The front end of a drill feed hangs on two side supports, with the chain's idler sprocket between them. Take the front face of the beam's end plate as zero, and heights from the beam's middle. The end plate spans −80 to 105 mm; the nose plate's rear face is at 145 mm and spans −125 to 290 mm. The idler's 30 mm pin sits at 72 mm forward and 18 mm up. It must move lengthwise to take up at least one 19.05 mm chain link, drawn by screws from the nose plate. The chain pulls the pin back with up to 18 kN, and the rock adds up to 24 kN on the nose when the feed is pressed against it. Per year: 120.

The two plates join beam and nose, and guide the pin while the chain is tightened. The chain makes a loop, so moving the pin 12 mm takes up 24 mm of chain, more than one link. The slot therefore allows 6 mm each way. It is 30.3 mm high, so the pin slides but can't drop or tilt much.

The screws hold the pin against the nose plate, so the chain's force comes back through the cheeks as compression. Together with the rock's 24 kN that is 42 kN, or about 8 MPa beside the slot in two 15 mm plates.

The outline widens from 170 mm at the end plate to 260 mm at the nose plate. This gives longer welds where the nose loads enter and stays inside both neighbours. It is laser cut from S355, slot included, so both cheeks match.

The model, in CadQuery:

```python
"""Idler cheek. x runs forward along the feed, with the front face of the beam's end plate at x = 4115; y is the height from the beam's middle."""

import cadquery as cq

LUG = 15
PIN_S = 30
BEAM_X = (-885, 4100)
SLIDE_PLAY = 0.3
CHAIN_Z = 18
CHAIN_X = (-975, 4187)
NOSE_PLATE_X = 4260
TENSION_TRAVEL = 6

cheek = (
    cq.Workplane("XY")
    .polyline([(BEAM_X[1] + LUG, -70), (NOSE_PLATE_X, -110), (NOSE_PLATE_X, 150), (BEAM_X[1] + LUG, 100)])
    .close()
    .extrude(LUG)
)
slot = (
    cq.Workplane("XY")
    .center(CHAIN_X[1], CHAIN_Z)
    .slot2D(2 * TENSION_TRAVEL + PIN_S + SLIDE_PLAY, PIN_S + SLIDE_PLAY)
    .extrude(LUG)
)

result = cheek.cut(slot)
```
